Where a drive shaft leaves the crawler's gearbox, one part must hold its bearing and keep out silty water at 1 bar. Sizes run outward from the gearbox's middle.

- Gear head: 50 mm bore, face at 26 mm with an O-ring seat at its mouth, and four M4 threads on a 62 mm circle.
- Bearing 17 × 30 × 7, from 18 to 25 mm, already pressed on the shaft. Its outer ring must slide in, against a 0.5 mm shim that sets the gears.
- From 25 to 41 mm the shaft is ground to 15 mm and hardened. It turns at 47 rpm.
- A sprocket turns round the outside. Its cup is 84 mm across, and its hub begins at 41 mm.
- The bearing carries 200 N from the belt.

The choice of seals is yours. 200 a year.

Bearing and seals must share one axis, so both seats are turned in one piece of 6061-T6. Hard anodising resists the silt.

A 49.96 mm pilot, from 18 to 26 mm, centres the part in the head. A 70 mm flange, 5 mm thick, takes the four screws and closes on the head's O-ring.

The bearing seat is 30.02 mm, so the outer ring slides in. It is 7.5 mm deep, for bearing and shim.

Grit meets a pressure-type lip seal first, 15 × 26 × 7, at the outer end. Behind it are two 1.5 mm O-rings with grease between them. Their grooves are 17.65 mm across, which leaves 1.325 mm for the cord: 12% squeeze, light enough for a turning shaft.

The nose is 36 mm across, with 5 mm of wall round the lip seal. It stops at 40.5 mm, half a millimetre short of the hub.

The part in OpenSCAD (millimetres):

```openscad
// Seal carrier. z runs outward from the gearbox's middle: bearing, shim, two O-rings with grease between them, lip seal.

$fn = 192;
eps = 0.01;

EDGE = 0.5;  // lead-in chamfer
SLIP = 0.04;  // play of the pilot in the head's bore, taken off the pilot
SEAT_PLAY = 0.02;  // of an outer ring that stands still in its seat (H7)
CLEAR_M4 = 4.5;
SHIM_T = 0.5;
SHAFT_BEARING = [17, 30, 7, 21.2];
BEARING_IN = 18;
SEAL_OD = 26;
SEAL_DEPTH = 7.3;
// O-rings 15 x 1.5, squeezed 12%
SEAL_GROOVES = [26.8, 30];
SEAL_GROOVE = [17.65, 2];
SEAL_LAND = 15.2;
CARRIER_D = 70;
CARRIER_T = 5;
CARRIER_PCD = 62;
CARRIER_NOSE = 36;
CARRIER_END = 40.5;
HEAD_HALF = 26;
HEAD_BORE = 50;

BEARING_OUT = BEARING_IN + SHAFT_BEARING[2];
SEAL_IN = CARRIER_END - SEAL_DEPTH;
CARRIER_BACK = HEAD_HALF + CARRIER_T;
SEAT_FLOOR = BEARING_OUT + SHIM_T;

// (diameter, z) points, in order around the half section
CARRIER_PILOT = [
    [HEAD_BORE - SLIP - 2 * EDGE, BEARING_IN],
    [HEAD_BORE - SLIP, BEARING_IN + EDGE],
    [HEAD_BORE - SLIP, HEAD_HALF],
    [CARRIER_D, HEAD_HALF]
];
CARRIER_OUTSIDE = [
    [CARRIER_D, CARRIER_BACK],
    [CARRIER_NOSE, CARRIER_BACK],
    [CARRIER_NOSE, CARRIER_END - EDGE],
    [CARRIER_NOSE - 2 * EDGE, CARRIER_END]
];
CARRIER_SEAL = [
    [SEAL_OD + 0.6, CARRIER_END],
    [SEAL_OD, CARRIER_END - 0.9],
    [SEAL_OD, SEAL_IN]
];
CARRIER_SEAT = [
    [SEAL_LAND, SEAL_IN],
    [SEAL_LAND, SEAT_FLOOR + 0.3],
    [SEAL_LAND + 0.6, SEAT_FLOOR],
    [SHAFT_BEARING[1] + SEAT_PLAY, SEAT_FLOOR],
    [SHAFT_BEARING[1] + SEAT_PLAY, BEARING_IN + EDGE],
    [SHAFT_BEARING[1] + 2 * EDGE, BEARING_IN]
];

module ring_of(pcd, count = 4, start = 45) {
    for (k = [0 : count - 1])
        rotate([0, 0, start + 360 * k / count])
            translate([pcd / 2, 0, 0])
                children();
}

// The half section of a round piece, from (diameter, z) points.
module section_of(points) {
    polygon([for (p = points) [p[0] / 2, p[1]]]);
}

module carrier() {
    difference() {
        rotate_extrude()
            section_of(concat(CARRIER_PILOT, CARRIER_OUTSIDE, CARRIER_SEAL, CARRIER_SEAT));

        for (z = SEAL_GROOVES)
            translate([0, 0, z])
                cylinder(d = SEAL_GROOVE[0], h = SEAL_GROOVE[1]);

        ring_of(CARRIER_PCD)
            translate([0, 0, HEAD_HALF - eps])
                cylinder(d = CLEAR_M4, h = CARRIER_T + 2 * eps);
    }
}

carrier();
```
